Design the propeller that turns clockwise, seen from its outlet side, when it pushes toward its motor. It should give 20 N standing still at 3,000 rpm from about 50 W, and it also runs in reverse. The water is salt or fresh, often with grit and gravel. Quantity: 400 a year.

The 316 shaft offers a 4.96 mm seat. Counting from the seat's inner end toward the outlet, a 2 mm cross pin, 10 mm long, stands at 2.2 mm. The shaft ends at 17.2 mm with an M3 thread for a countersunk screw. A seal housing, 19 mm across, ends 0.8 mm behind the seat. The propeller runs in a round guard of 69 mm bore, whose outlet rim is at 24.2 mm.

Gravel will hit the blades, and the shaft is 316, so the propeller is 316 too. Investment casting forms the twisted blades without milling them from solid; only the hub is machined.

Three blades reach 67.4 mm, which leaves 0.8 mm to the guard. The pitch is 60 mm, or 3 m/s at 3,000 rpm; the thrust is to be tested. Along the axis the edges are 1.3 mm thick and the roots 1.8 to 2.5 mm, which is about 1.1 mm square to the steep root. One blade carries 6.7 N about 18 mm from the hub: 122 N mm over 17 x 1.1² / 6 = 3.4 mm³ is 36 MPa, so stones set the thickness, not thrust.

The hub is 10.5 mm across, which covers the 10 mm pin, and 20 mm long. A slot 2.1 mm wide and 3 mm deep fits over the pin, which drives the hub and takes the thrust ahead on the slot's floor. The hub ends 3 mm beyond the shaft, so the countersunk screw pulls on the hub.

CAD program (CadQuery, mm):

```python
"""Right propeller. z runs toward the outlet from the hub's inner end, which stands 0.2 mm past the seat's inner end.
PIN_Z and PROP_Z count from a point 30.8 mm behind the seat's inner end."""

import math

import cadquery as cq

SHAFT_D = 5
PIN_D = 2
PIN_Z = 33
PIN_SLOT = 2.1
PROP_D, PROP_PITCH, PROP_Z, BLADES, HUB_D, HUB_LENGTH, HUB_SINK_D = 67.4, 60, 31, 3, 10.5, 20, 6.72
HUB_SLOT = PIN_Z + PIN_D / 2 - PROP_Z
BLADE_ROOT_R, BLADE_TRAILING_Z, BLADE_EDGE = 4, 18.2, 1.3
BLADE_ROWS = [(0, PROP_D / 2, 1.8), (15, 32.5, 2.2), (30, 30, 2.4), (45, 27, 2.5), (60, 24, 2.4), (75, 20.5, 2.2), (85, 16.5, 2), (90, 12, 1.8)]  # angle from the trailing edge, radius, root thickness


def blade_plane(angle, hand):
    """The plane through the axis at that angle from the trailing edge; its origin lies on the blade's helix. hand: 1 right, -1 left."""
    turn = math.radians(-hand * angle)
    out = cq.Vector(math.cos(turn), math.sin(turn), 0)
    return cq.Plane((0, 0, BLADE_TRAILING_Z - PROP_PITCH * angle / 360), xDir=out, normal=out.cross(cq.Vector(0, 0, 1)))


def propeller_casting(hand):
    sections = []
    for angle, radius, root in BLADE_ROWS:
        plane = blade_plane(angle, hand)
        points = [(BLADE_ROOT_R, -root / 2), (radius, -BLADE_EDGE / 2), (radius, BLADE_EDGE / 2), (BLADE_ROOT_R, root / 2)]
        sections.append(cq.Wire.makePolygon([plane.toWorldCoords(p) for p in points], close=True))
    blade = cq.Workplane(obj=cq.Solid.makeLoft(sections))

    casting = cq.Workplane("XY").circle(HUB_D / 2).extrude(HUB_LENGTH).rotate((0, 0, 0), (0, 0, 1), hand * 15)
    for i in range(BLADES):
        casting = casting.union(blade.rotate((0, 0, 0), (0, 0, 1), i * 360 / BLADES))
    return casting


hand = 1

prop = (
    propeller_casting(hand)
    .faces(">Z")
    .workplane(origin=(0, 0, HUB_LENGTH))
    .cskHole(SHAFT_D, HUB_SINK_D, 90)
    .cut(cq.Workplane("XY").box(HUB_D + 1, PIN_SLOT, HUB_SLOT, centered=(True, True, False)))
)

result = prop
```
